- End stop of a linear slide, one at each end: 2,000 a year.
- It must absorb 6.7 J when a loaded carriage coasts in at 500 mm/s, and bear a steady 1,080 N.
- Seat: a flat aluminium face with an M3 thread, 6.5 mm deep, on the bumper's axis. Distances are from this face.
- The carriage may still be braking until its end is 22 mm away, so nothing may touch it before that. Metal meets metal at 11 mm.
- The carriage's end face is a strip 10 mm high, centred on the axis.
- Other parts begin 10 mm from the axis, and the bumper must not swell into them.
- Indoors, 10 to 40 °C.

Between first touch at 22 mm and metal at 11 there is room for a long, soft stop. I make it 20 mm long, which leaves 9 mm of squeeze, and mould it in TPU of 95 Shore A. My estimate for 6.7 J is 6.6 mm and 2 kN, to be tested; over about 160 mm² of section that is 12.5 MPa.

At 16 mm across it has 2 mm all round to swell. The nose is rounded by 3 mm, so its flat lies wholly on the 10 mm strip.

One M3 screw holds it, sunk in a 6 mm recess with a 5 mm floor. The head's top is 8 mm from the seat, so the carriage never reaches it.

The outside narrows by 1° toward the nose, and the recess widens toward it. Everything then draws from one half of the mould, which parts at the seat.

CAD program (FreeCAD, mm):

```python
"""Bumper."""

import math
import FreeCAD as App
import Part
from FreeCAD import Vector

CLEARANCE = {3: 3.4, 4: 4.5, 5: 5.5}  # ISO 273, medium
LEAD_IN = 0.5  # radius at the mouth of the recess
BUMPER_D = 16
BUMPER_L = 20
BUMPER_R = 3
BUMPER_BORE = 6
BUMPER_FLOOR = 5
BUMPER_DRAFT = 1


def top_edges(shape, radius):
    """The circular edges of this radius at the top."""
    return [
        e for e in shape.Edges
        if isinstance(e.Curve, Part.Circle)
        and abs(e.CenterOfMass.z - BUMPER_L) < 1e-4
        and abs(e.Curve.Radius - radius) < 1e-4
    ]


slope = math.tan(math.radians(BUMPER_DRAFT))
hole, sink = CLEARANCE[3] / 2, BUMPER_BORE / 2
top = BUMPER_D / 2 - slope * BUMPER_L
mouth = sink + slope * (BUMPER_L - BUMPER_FLOOR)

bumper = Part.makeCone(BUMPER_D / 2, top, BUMPER_L)
bumper = bumper.cut(Part.makeCone(sink, mouth, BUMPER_L - BUMPER_FLOOR, Vector(0, 0, BUMPER_FLOOR)))
bumper = bumper.cut(Part.makeCone(hole, hole + slope * BUMPER_FLOOR, BUMPER_FLOOR))
bumper = bumper.makeFillet(LEAD_IN, top_edges(bumper, mouth))
bumper = bumper.makeFillet(BUMPER_R, top_edges(bumper, top))

result = bumper
Part.show(result)
```
